Two cylinders on a demolition robot's arm have sheet guards over their rods. Each guard is screwed to the flat flank of the rod's eye, but has to stand off it to pass over the cylinder tube. We want one spacer for both places.

From the cylinder's axis, the flanks lie at 42 and 36 mm, and the guards' inner faces at 62 and 56 mm. The flanks are 60 and 45 mm wide. Two M8 screws, 24 mm apart across the flank, go through guard and spacer into the eye. They sit 30 mm from the pin's centre, toward the tube. The flanks end 45 and 39 mm from the pin.

Falling rubble knocks the guard, so the joint must not rock. 120 a year, outdoors.

Both gaps are 20 mm, so one height serves both cylinders. The spacer is a block cut from 20 mm S355 plate, and the plate's thickness gives the height without machining.

It is 44 mm across, almost the full width of the narrower flank, because a wide foot keeps the guard from rocking. Along the cylinder it is 22 mm, which leaves 6.5 mm of steel beside each hole. On the smaller eye it overhangs the end of the flank by 2 mm, and the screws still sit over solid metal.

Both screws pass through the one block in drilled 9 mm holes, so it can't turn, as two loose sleeves could. It is also one piece to hold at assembly instead of two. The corners are rounded to 3 mm.

CAD program (FreeCAD, mm):

```python
"""Guard spacer. It stands on the eye's flank at Z = 0, with X along the cylinder toward the tube.

The origin lies midway between the two screws, 30 mm from the pin's centre.
"""

import FreeCAD as App
import Part
from FreeCAD import Vector


def grid(xs, ys):
    return [(x, y) for x in xs for y in ys]


CLEAR = {4: 4.5, 5: 5.5, 6: 6.6, 8: 9, 10: 11, 12: 13.5, 16: 17.5}  # ISO 273 medium
EYE_SCREWS = grid((30,), (-12, 12))
SPACER = (22, 44, 20)

width, length, height = SPACER

spacer = Part.makeBox(width, length, height, Vector(-width / 2, -length / 2, 0))
upright = [e for e in spacer.Edges if abs(e.CenterOfMass.z - height / 2) < 0.001]
spacer = spacer.makeFillet(3, upright)

holes = [Part.makeCylinder(CLEAR[8] / 2, height + 2, Vector(0, z, -1)) for _, z in EYE_SCREWS]
spacer = spacer.cut(holes)

result = spacer
Part.show(result)
```
